The body of a pneumatic gripper, 300 a year, guides two jaws and forms their cylinder at 6.5 bar. From the middle of its underside (X jaw travel, Z up, mm), a piston 129.3 x 114.3 with 31.65 corners rises to a stop at Z 56.5 against six 36 mm springs at (±42, 0) and (±24, ±34.5); its 29.93 rod carries a head 86 x 33 that sinks to Z 61.5. The jaws, 45 wide from Z 69.5, have three 15° ribs a side, 10 high and 4.7 wide at the tip, at Z 79, 94 and 109; they reach X ±160 and each takes 4,650 N at Z 373. Switch cams and their holders, up to 27.9 wide, hang under the jaws to Z 67.8. A lower housing's step, 139.6 x 10, closes the cylinder (M8 at ±64, ±53), with 22 mm centring sleeves at (90, 48) and (-90, -48) and 5 mm air passages at (±56, -59.5), and an 85 x 81 cover sits at Z 120 (M3 at ±36, ±34). M12 bolts from above (±90, ±48, 40 kN each), M16 bolts from the front (±90, Z 46), G1/4 fittings, 4 mm magnetic switches and M8 switches at X ±113 must fit.

The jaws' reach makes the head 320 mm long, but the cylinder needs far less, so the body is a T with a lower part 210 mm long. It is milled from 7075 plate: an M12 head at 40 kN presses with 360 MPa, too much for 6061, and 300 a year does not repay a casting pattern.

The bore is 130 x 115 mm, 0.35 mm clear of the piston all round, with a 20° lead-in for the seal. At 140 mm depth it leaves 12.5 mm of wall, enough for switch slots 7.7 mm deep. The rod runs in a boss that stands 32.5 mm below the roof. Its 30 mm bore, 37 mm long up to the well, is hard anodised, with the seal groove inside.

The channel is 46 mm wide. Its grooves leave 0.04 mm on each rib flank before anodising and 0.5 mm at the tips, so only the flanks guide. Shallow seats in the roof locate the springs. A well 100 x 36 mm takes the rod's head, with 0.5 mm left under it.

The model, in CadQuery:

```python
"""Main housing."""

import cadquery as cq
from math import radians, tan

# Threads: diameter, pitch, core diameter, thread length, and depth of the core hole
LEAD_IN, SMALL_LEAD_IN, THREAD_LEAD_IN = 0.5, 0.3, 0.2
DRILL_POINT = 140
CLEAR = {3: 3.4, 5: 5.5, 8: 9, 12: 13.5, 16: 17.5}  # ISO 273, medium
COUNTERBORE = {3: 6, 5: 9, 8: 15, 12: 20, 16: 25}
HEAD_L, BODY_L, DEPTH = 320, 210, 140
HOUSING_H, HEAD_H = 122, 70
HEAD_Z = HOUSING_H - HEAD_H
BEVEL, CORNER_BEVEL_L = 10, 20
STEP_L, STEP_H = 140, 10
PLATE_SEAT_L, PLATE_SEAT_W, PLATE_SEAT_DEPTH, PLATE_SEAT_X = 44, 13, 0.5, 52  # seat of the type plate
MOUNT_X, MOUNT_Y = 90, 48
MOUNT_SEAT_Z = 32
CROSS_Z = 46
CROSS_SEAT_DEPTH = 70
SLEEVE_D, SLEEVE_SEAT_DEPTH = 22, 4  # H7 seats for 22 mm centring sleeves, depth
END_THREAD = (5, 0.8, 4.2, 10, 13)  # for a dust cover
END_THREAD_Y, END_THREAD_Z = 48, 76
JAW_W = 45
SIDE_GAP = 0.5  # keeps the grooves' edges clear of the unground fillets at the ribs' roots
CHANNEL_W = JAW_W + 2 * SIDE_GAP
CHANNEL_Z = 69
RELIEF_W, RELIEF_DEPTH = 28.5, 1.5  # the switch cams run in a relief at each end of the channel's floor
RELIEF_X, RELIEF_R = 70, 10.5  # its inner end leaves a land under the jaw that shuts the wedge's room
RIB_H, FLANK_ANGLE, GROOVE_FLOOR_W, TOP_RIB_Z = 10, 15, 4.5, 109
RIB_COUNT, RIB_PITCH = 3, 15
RIB_ZS = [TOP_RIB_Z - k * RIB_PITCH for k in range(RIB_COUNT)]
FLANK_SLOPE = tan(radians(FLANK_ANGLE))
BORE_L, BORE_W, BORE_R = 130, 115, 32
SEAL_LEAD_H, SEAL_LEAD_ANGLE = 3, 20  # at the cylinder's mouth and the rod's end
SEAL_LEAD_IN = SEAL_LEAD_H * tan(radians(SEAL_LEAD_ANGLE))
ROOF_Z = 56.5
BOSS_D, BOSS_Z, BOSS_ROOT_R = 42, 24, 1.5  # hard anodised rod bearing, which takes any difference between the jaws' forces
ROD_BORE = 30
ROD_GROOVE_D, ROD_GROOVE_W, ROD_GROOVE_Z = 35, 3.8, 41
WELL_L, WELL_W, WELL_R, WELL_Z = 100, 36, 10.5, 61  # the wedge sinks into this well
SPRING_SEAT_D, SPRING_SEAT_DEPTH = 37.5, 2
JOINT_SCREW_X, JOINT_SCREW_Y = 64, 53
JOINT_THREAD = (8, 1.25, 6.8, 18, 22)
PORT_X, PORT_Z = 53, 30.5
PORT_THREAD = (13.157, 1.337, 11.8, 10, 13)  # G1/4 to ISO 228-1, for pneumatic fittings
PURGE_Z = 97
PURGE_THREAD = (5, 0.8, 4.2, 7, 40)  # opens into the middle guide groove
PASSAGE_D, PASSAGE_X, PASSAGE_Y = 5, 56, -59.5
AIR_SLOT_D, AIR_SLOT_H, AIR_SLOT_X, AIR_SLOT_Y = 36, 3, 40, -49.5  # crescent from a passage into its chamber
PASSAGE_TOPS = {PASSAGE_X: PORT_Z, -PASSAGE_X: ROOF_Z + 1}
RECESS_W, RECESS_DEPTH, RECESS_TOP, RECESS_R, RECESS_FILLET = 12.5, 3.5, 86.5, 4, 1
SLOT_W, SLOT_DEPTH, SLOT_TOP = 3.2, 7.7, 84.5
UNDERCUT_W, UNDERCUT_H = 6, 3.4
SLOT_X = 3.5
COVER_L = 85
COVER_W = 81
COVER_R = 6
COVER_GAP, COVER_SEAT_DEPTH = 0.5, 2
COVER_Z = HOUSING_H - COVER_SEAT_DEPTH
COVER_SCREW_X, COVER_SCREW_Y = 36, 34
COVER_THREAD = (3, 0.5, 2.5, 6.5, 8)
SPRING_END_X, SPRING_SIDE_X, SPRING_SIDE_Y = 42, 24, 34.5
SENSOR_HOLE_D = 8.3
SENSOR_WINDOW_D, SENSOR_STOP_T = 7, 0.6  # a shoulder in the housing stops the barrel 1 under the cam
SENSOR_STOP_Z = CHANNEL_Z - RELIEF_DEPTH - SENSOR_STOP_T
BRACKET_T = 16
BRACKET_H = 20
BRACKET_SCREW_Y = 9
BRACKET_SCREW_Z = 5
BRACKET_THREAD = (3, 0.5, 2.5, 8.2, 9.5)
SENSOR_X, BRACKET_Z = (BODY_L + BRACKET_T) / 2, HEAD_Z - BRACKET_H / 2


def corners(x, y):
    return [(x, y), (-x, y), (-x, -y), (x, -y)]


def pair(x, y):
    return [(x, y), (-x, y)]


MOUNTS = corners(MOUNT_X, MOUNT_Y)
SLEEVES = MOUNTS[::2]
JOINT_SCREWS = corners(JOINT_SCREW_X, JOINT_SCREW_Y)
COVER_SCREWS = corners(COVER_SCREW_X, COVER_SCREW_Y)
SPRINGS = pair(SPRING_END_X, 0) + corners(SPRING_SIDE_X, SPRING_SIDE_Y)
BRACKET_SCREWS = [(BRACKET_SCREW_Y, BRACKET_SCREW_Z), (BRACKET_SCREW_Y, -BRACKET_SCREW_Z)]  # y, z


def hole(*steps, lead=0.0, point=False):
    """A stepped hole down from the origin: (diameter, depth) for each step, a lead-in at its mouth, a drill's point at its end."""
    mouth = steps[0][0] / 2
    outline, top = [(0, 0)] + [(mouth + lead, 0)] * bool(lead), lead
    for d, depth in steps:
        if depth > top:
            outline += [(d / 2, -top), (d / 2, -depth)]
            top = depth
    outline.append((0, -top - point * outline[-1][0] / tan(radians(DRILL_POINT / 2))))
    return cq.Workplane("XZ").polyline(outline).close().revolve(360, (0, 0, 0), (0, 1, 0)).val()


def tapped(thread, blind=True):
    d, _, core, length, depth = thread
    return hole((d, length), (core, depth), lead=THREAD_LEAD_IN, point=blind)


def sleeve_seat():
    return hole((SLEEVE_D, SLEEVE_SEAT_DEPTH), lead=SMALL_LEAD_IN)


def sink(body, cutter, mouths, outward=(0, 0, 1)):
    """Takes the hole out of the body at each mouth, in a face that looks outward."""
    for mouth in mouths:
        body = body.cut(cutter.moved(cq.Location(cq.Plane(origin=mouth, normal=outward))))
    return body


def level(points, z):
    return [(x, y, z) for x, y in points]


def oval(grow=0.0):
    """The cylinder's outline, grown all round."""
    return cq.Sketch().rect(BORE_L + 2 * grow, BORE_W + 2 * grow).vertices().fillet(BORE_R + grow)


def teeth(root_y, tip_w, heights):
    """The guide's trapezoidal teeth on both sides, along the whole head."""
    root_w = tip_w + 2 * RIB_H * FLANK_SLOPE
    section = cq.Workplane("YZ")
    for side in (1, -1):
        for z in heights:
            section = section.polyline([
                (side * root_y, z - root_w / 2),
                (side * (root_y + RIB_H), z - tip_w / 2),
                (side * (root_y + RIB_H), z + tip_w / 2),
                (side * root_y, z + root_w / 2),
            ]).close()
    return section.extrude(HEAD_L / 2, both=True)


def switch_slots():
    """What the recess and its two slots take out of the front face."""
    recess = (
        cq.Workplane("XZ", origin=(0, -DEPTH / 2, 0))
        .center(0, RECESS_TOP / 2)
        .rect(RECESS_W, RECESS_TOP)
        .extrude(-RECESS_DEPTH)
        .edges("|Y").fillet(RECESS_R)
        .faces(">Y").edges().fillet(RECESS_FILLET)
    )
    narrow = (
        cq.Workplane("XZ", origin=(0, -DEPTH / 2, 0))
        .pushPoints(pair(SLOT_X, SLOT_TOP / 2))
        .slot2D(SLOT_TOP, SLOT_W, 90)
        .extrude(-SLOT_DEPTH)
    )
    undercuts = (
        cq.Workplane("XZ", origin=(0, SLOT_DEPTH - DEPTH / 2, 0))
        .pushPoints(pair(SLOT_X, SLOT_TOP / 2))
        .slot2D(SLOT_TOP - SLOT_W + UNDERCUT_W, UNDERCUT_W, 90)
        .extrude(UNDERCUT_H)
    )
    return recess.union(narrow).union(undercuts)


STANDING = (True, True, False)
DOWN = (0, 0, -1)
FRONT = (0, -1, 0)
BACK = (0, 1, 0)

slots = switch_slots()

# T-shaped body with its bevels, and the gap between its feet
head_plan = (
    cq.Workplane("XY", origin=(0, 0, HEAD_Z))
    .polyline([
        (HEAD_L / 2 - CORNER_BEVEL_L, DEPTH / 2),
        (HEAD_L / 2, DEPTH / 2 - BEVEL),
        (HEAD_L / 2, -DEPTH / 2 + BEVEL),
        (HEAD_L / 2 - CORNER_BEVEL_L, -DEPTH / 2),
        (-HEAD_L / 2 + CORNER_BEVEL_L, -DEPTH / 2),
        (-HEAD_L / 2, -DEPTH / 2 + BEVEL),
        (-HEAD_L / 2, DEPTH / 2 - BEVEL),
        (-HEAD_L / 2 + CORNER_BEVEL_L, DEPTH / 2),
    ])
    .close()
    .extrude(HEAD_H)
)
housing = (
    cq.Workplane("XY", origin=(0, 0, HEAD_Z))
    .box(HEAD_L, DEPTH, HEAD_H, centered=STANDING)
    .edges("|X and >Z").chamfer(BEVEL)
    .intersect(head_plan)
    .union(cq.Workplane("XY").box(BODY_L, DEPTH, HEAD_Z, centered=STANDING))
    .cut(cq.Workplane("XY").box(STEP_L, DEPTH, STEP_H, centered=STANDING))
)

# Oval cylinder with its lead-in, the rod's boss and the spring seats
joint = cq.Workplane("XY", origin=(0, 0, STEP_H))
housing = (
    housing
    .cut(joint.placeSketch(oval()).extrude(ROOF_Z - STEP_H))
    .cut(joint.placeSketch(oval(SEAL_LEAD_IN)).extrude(SEAL_LEAD_H, taper=SEAL_LEAD_ANGLE))
    .union(cq.Workplane("XY", origin=(0, 0, BOSS_Z)).circle(BOSS_D / 2).extrude(ROOF_Z - BOSS_Z))
)
boss_root = cq.selectors.BoxSelector(
    (-BOSS_D / 2 - 1, -BOSS_D / 2 - 1, ROOF_Z - 1),
    (BOSS_D / 2 + 1, BOSS_D / 2 + 1, ROOF_Z + 1),
    boundingbox=True,
)
housing = housing.edges(boss_root).fillet(BOSS_ROOT_R)
housing = sink(housing, hole((SPRING_SEAT_D, SPRING_SEAT_DEPTH)), level(SPRINGS, ROOF_Z), DOWN)

# Jaw channel with the cams' reliefs, guide grooves and the wedge's well
channel = cq.Workplane("XY", origin=(0, 0, CHANNEL_Z)).box(HEAD_L, CHANNEL_W, HEAD_H, centered=STANDING)
reliefs = (
    cq.Workplane("XY", origin=(0, 0, CHANNEL_Z))
    .pushPoints(pair(HEAD_L / 2, 0))
    .rect(HEAD_L - 2 * RELIEF_X, RELIEF_W)
    .extrude(-RELIEF_DEPTH)
    .edges("|Z").fillet(RELIEF_R)
)
well = (
    cq.Workplane("XY", origin=(0, 0, WELL_Z))
    .rect(WELL_L, WELL_W)
    .extrude(CHANNEL_Z - WELL_Z)
    .edges("|Z").fillet(WELL_R)
)
housing = (
    housing
    .cut(channel)
    .cut(reliefs)
    .cut(teeth(CHANNEL_W / 2, GROOVE_FLOOR_W, RIB_ZS))
    .cut(well)
)

# Rod bearing and its seal groove
housing = sink(housing, hole((ROD_BORE, WELL_Z - BOSS_Z), lead=LEAD_IN), [(0, 0, WELL_Z)])
housing = housing.cut(
    cq.Workplane("XY", origin=(0, 0, ROD_GROOVE_Z - ROD_GROOVE_W / 2))
    .circle(ROD_GROOVE_D / 2)
    .extrude(ROD_GROOVE_W)
)

# Seat of the centre cover
housing = housing.cut(
    cq.Workplane("XY", origin=(0, 0, COVER_Z))
    .rect(COVER_L + 2 * COVER_GAP, COVER_W + 2 * COVER_GAP)
    .extrude(COVER_SEAT_DEPTH)
    .edges("|Z").fillet(COVER_R + COVER_GAP)
)
housing = sink(housing, tapped(COVER_THREAD), level(COVER_SCREWS, COVER_Z))

# Mounting holes from the top and the front
housing = sink(housing, hole((COUNTERBORE[12], HOUSING_H - MOUNT_SEAT_Z), (CLEAR[12], HOUSING_H)), level(MOUNTS, HOUSING_H))
housing = sink(housing, sleeve_seat(), level(SLEEVES, 0), DOWN)
housing = sink(housing, hole((COUNTERBORE[16], CROSS_SEAT_DEPTH), (CLEAR[16], DEPTH)), level(pair(MOUNT_X, -DEPTH / 2), CROSS_Z), FRONT)
housing = sink(housing, sleeve_seat(), level(pair(MOUNT_X, DEPTH / 2), CROSS_Z), BACK)
housing = sink(housing, tapped(JOINT_THREAD), level(JOINT_SCREWS, STEP_H), DOWN)

# Ports and air passages
housing = sink(housing, tapped(PORT_THREAD), level(pair(PORT_X, -DEPTH / 2), PORT_Z), FRONT)
housing = sink(housing, tapped(PURGE_THREAD), [(0, -DEPTH / 2, PURGE_Z)], FRONT)
for x, top in PASSAGE_TOPS.items():
    housing = sink(housing, hole((PASSAGE_D, top - STEP_H), point=True), [(x, PASSAGE_Y, STEP_H)], DOWN)
housing = housing.cut(
    cq.Workplane("XY", origin=(-AIR_SLOT_X, AIR_SLOT_Y, ROOF_Z))
    .circle(AIR_SLOT_D / 2)
    .extrude(-AIR_SLOT_H)
)

# Switch slots and the type plate's seat
housing = housing.cut(slots).cut(slots.rotate((0, 0, 0), (0, 0, 1), 180))
housing = housing.cut(
    cq.Workplane("XZ", origin=(0, -DEPTH / 2, 0))
    .center(PLATE_SEAT_X, PURGE_Z)
    .slot2D(PLATE_SEAT_L, PLATE_SEAT_W)
    .extrude(-PLATE_SEAT_DEPTH)
)

# At each end: the inductive switch's hole with its stop, and threads for its bracket and for a dust cover
housing = sink(housing, hole((SENSOR_HOLE_D, SENSOR_STOP_Z - HEAD_Z), (SENSOR_WINDOW_D, CHANNEL_Z - HEAD_Z)), level(pair(SENSOR_X, 0), HEAD_Z), DOWN)
for side in (1, -1):
    housing = sink(housing, tapped(BRACKET_THREAD), [(side * BODY_L / 2, y, BRACKET_Z + z) for y, z in BRACKET_SCREWS], (side, 0, 0))
    housing = sink(housing, tapped(END_THREAD), [(side * HEAD_L / 2, y, z) for y, z in pair(END_THREAD_Y, END_THREAD_Z)], (side, 0, 0))

result = housing
```
